This is the body side of a toy robot's right arm: a bent, rigid arm with a closed hand, held at the shoulder by a magnet. Datum: the shoulder axis on the joint face; x forward, y up.

1. The chest has an upright flat land 20 × 6 mm, with a peg 4 mm across and 0.7 mm high on the axis. The arm turns on it by hand. The joint itself has no stop: with the head turned aside, the arm swings until its hand meets the track.
2. A magnet 8 × 3 mm sits on the axis. The chest's magnet lies 1.5 mm behind its land, and the pair must pull with about 2.6 N.
3. The head's underside is 21.5 mm above the axis. With the arm hanging, the track's top is 37.5 mm below the axis and falls away forward. There are 26 mm outward for the whole arm.
4. An outer plate closes the arm and follows this part's outline. A ring and two hollow posts on the plate reach 8.35 mm in from the seam, and meet this part's well and posts 9.75 mm from the joint face. A longer post inside the ring ends 0.3 mm short of the magnet and traps it. The magnet must stay enclosed if the outer seam opens.
5. The finished arm must not fit a cylinder 31.7 mm in bore and 57.1 mm deep.
6. Both sides are printed. A thumb may press them with 100 N.
7. 30,000 a year.

Pull depends on how little plastic lies between the magnets, so the floor is worked out from the joint face inwards. A socket 0.9 mm deep clears the peg's tip by 0.2 mm, and 0.9 mm of skin remains under the magnet. With the chest's 1.5 mm the gap is 3.3 mm, for an estimated 2.6 N.

The tub is injection-moulded ABS with walls and floor of 1.4 mm. It draws straight out through its thickness, so the socket needs no side core. The shoulder is 27.4 mm across and the hand 23.4 mm. The arm is 62 mm from end to end, longer than the cylinder. Its lowest point is 34 mm below the axis, above the track.

The magnet drops down a round well of 8.3 mm bore. The well's rim is welded to a ring on the outer plate, which keeps the magnet shut in behind a second seam. Two hollow posts, in the upper arm and in the hand, support the flat sides.

The model, in CadQuery:

```python
"""Arm tub."""

import math
import cadquery as cq

WALL = 1.4  # round a tub
FACE_WALL = 1.4  # the flat sides
RIB = 0.95  # a post's wall at its root: two thirds of the face that it stands on, against sink marks
POST_BORE = 2  # hollow posts keep the flat sides under 30 MPa of tension when a thumb presses with 100 N
DRAFT = 0.5  # the posts
LIMB_DRAFTS = (1, 0.6)  # the arm's walls, outside and inside
EDGE_R = 1.2  # round the flat sides
INSIDE_R = 0.6  # where walls meet inside
ROOT_R = 0.3  # at posts
GROOVE_IN, GROOVE_W, GROOVE_H = 1.4, 0.6, 0.2  # the fine groove round the flat side
MAGNET_D = 8
MAGNET_PLAY = 0.2
SKIN = 0.9  # the plastic between the socket and the magnet
POCKET_D = MAGNET_D + MAGNET_PLAY
WELL_D = POCKET_D + 0.1  # the bore of the wide post that takes a limb's magnet
WELL_WALL = 1.05  # at its root, behind the face that the body hides
PEG_D, PEG_H = 4, 0.7
PEG_R = 0.2  # round its tip, and the lead-in of a socket
PEG_DRAFT = 5
SOCKET_D = PEG_D + 0.3
SOCKET_H = PEG_H + 0.2  # so that the land bears, and not the peg's tip
SOCKET_SKIN = SOCKET_H + SKIN  # from a face to the magnet under its socket
TRAP = 0.25  # a square rebate outside the land takes the flash, and leaves a hairline round the block's side
STEP_DRAFT = 2
RIDGE_H = 0.3  # energy directors melt flat in the weld; they are drawn as moulded, sunk in the face that they meet
RIDGE_W = 0.5  # in the middle of the land
RIDGE_TIP = 0.1


def lean(height, draft=DRAFT):
    """How far a drafted wall leans over that height."""
    return height * math.tan(math.radians(draft))


BLOCK_T = 19.5
TUB_SEAM = BLOCK_T - FACE_WALL
TUB_PARTING = TUB_SEAM - TRAP
POST_H = BLOCK_T / 2 - FACE_WALL  # tub and cover each carry half of a post, which keeps the cores short and the roots thin
SHOULDER = (0, 0, 13.7)
ELBOW = (-0.9, -27.7, 2.5)
WRIST = (14.3, -35.3, -6)
HAND = (29.5, -22.2, 11.7)
CROOK = (14.8, -14.2, -4.5)
ARM = [SHOULDER, ELBOW, WRIST, HAND, CROOK]
ARM_POSTS = [(1.5, -16.5), (28.5, -22.5)]


def outline(circles, inset=0, z=0):
    """The wire of tangents and arcs round the circles, set in by inset, at height z."""
    runs = []
    for (x0, y0, r0), (x1, y1, r1) in zip(circles, circles[1:] + circles[:1]):
        slant = (r0 - r1) / math.hypot(x1 - x0, y1 - y0)
        way = math.atan2(y1 - y0, x1 - x0) - math.acos(slant)
        dx, dy = math.cos(way), math.sin(way)
        start = (x0 + dx * (r0 - inset), y0 + dy * (r0 - inset))
        end = (x1 + dx * (r1 - inset), y1 + dy * (r1 - inset))
        runs.append((start, end))
    wire = cq.Workplane("XY", origin=(0, 0, z)).moveTo(*runs[0][0])
    for (_, end), following in zip(runs, runs[1:] + runs[:1]):
        wire = wire.lineTo(*end).tangentArcPoint(following[0], relative=False)
    return wire.close().val()


def drafted(circles, inset, z, height, draft):
    """The block inside the outline at z, narrowing over that height, which is negative if it goes down."""
    foot = outline(circles, inset, z)
    top = outline(circles, inset + lean(abs(height), draft), z + height)
    return cq.Workplane(obj=cq.Solid.makeLoft([foot, top], True))


def bead(circles, inset, z, width, height, tip):
    """A ridge on the plane at z, width at its foot and tip at its top, that runs round the outline."""
    outer, inner = [
        cq.Solid.makeLoft(
            [outline(circles, inset + side * width / 2, z), outline(circles, inset + side * tip / 2, z + height)], True
        )
        for side in (-1, 1)
    ]
    return cq.Workplane(obj=outer).cut(cq.Workplane(obj=inner))


def director(circles, wall, z):
    """The energy director in the middle of the weld land on a wall's top."""
    return bead(circles, (TRAP + wall) / 2, z, RIDGE_W, RIDGE_H, RIDGE_TIP)


def groove(circles, inset, z):
    """The room of the fine groove in the flat side at z, cut upward."""
    return bead(circles, inset + GROOVE_IN, z, GROOVE_W, GROOVE_H, GROOVE_W - 2 * GROOVE_H)


def post(bore, tall, thick=RIB):
    """A hollow post that stands on z = 0, with a rounded root. A pointed top is its energy director, and the bore's lead-in."""
    inner, outer = bore / 2, bore / 2 + thick
    mouth, rim = inner + lean(tall), outer - lean(tall)
    point = [((mouth + rim + side * RIDGE_TIP) / 2, tall + RIDGE_H) for side in (1, -1)]
    root = [(inner, 0), (inner - 2 * ROOT_R, 0), (inner - 2 * ROOT_R, -ROOT_R), (outer + 2 * ROOT_R, -ROOT_R), (outer + 2 * ROOT_R, 0), (outer, 0)]
    wall = (
        cq.Sketch()
        .polygon([*root, (rim, tall), *point, (mouth, tall), root[0]])
        .vertices(cq.selectors.BoxSelector((inner - ROOT_R, -0.1, -1), (outer + ROOT_R, 0.1, 1)))
        .fillet(ROOT_R)
    )
    return cq.Workplane("XZ").placeSketch(wall).revolve(360, (0, 0, 0), (0, 1, 0))


def socket(deep=SOCKET_H):
    """The room of a socket, sunk upward from a face at z = 0, with its lead-in."""
    mouth, floor = SOCKET_D / 2, SOCKET_D / 2 - lean(deep - PEG_R, PEG_DRAFT)
    half = (
        cq.Sketch()
        .polygon([(0, -PEG_R), (mouth + 2 * PEG_R, -PEG_R), (mouth, PEG_R), (floor, deep), (0, deep), (0, -PEG_R)])
        .vertices(cq.selectors.NearestToPointSelector((floor, deep, 0)))
        .fillet(PEG_R)
    )
    return cq.Workplane("XZ").placeSketch(half).revolve(360, (0, 0, 0), (0, 1, 0))


def tub(circles, posts, drafts):
    """An open tub. Its cover is welded to the top of its wall and to its posts."""
    outside, inside = drafts
    room = (
        drafted(circles, WALL, TUB_SEAM, FACE_WALL - TUB_SEAM, inside)
        .faces("<Z").edges().fillet(INSIDE_R)
    )
    part = (
        drafted(circles, 0, TUB_PARTING, -TUB_PARTING, outside)
        .faces("<Z").edges().fillet(EDGE_R)
        .union(drafted(circles, TRAP, TUB_PARTING, TRAP, STEP_DRAFT))
        .cut(groove(circles, lean(TUB_PARTING, outside), 0))
        .cut(room)
        .union(director(circles, WALL, TUB_SEAM))
    )
    for x, y in posts:
        part = part.union(post(POST_BORE, POST_H).translate((x, y, FACE_WALL)))
    return part


well_floor = (
    cq.Workplane("XY", origin=(0, 0, FACE_WALL))
    .circle((WELL_D + WELL_WALL) / 2)
    .extrude(SOCKET_SKIN - FACE_WALL)
)

result = (
    tub(ARM, ARM_POSTS, LIMB_DRAFTS)
    .union(post(WELL_D, POST_H, thick=WELL_WALL).translate((0, 0, FACE_WALL)))
    .union(well_floor)
    .cut(socket())
)
```
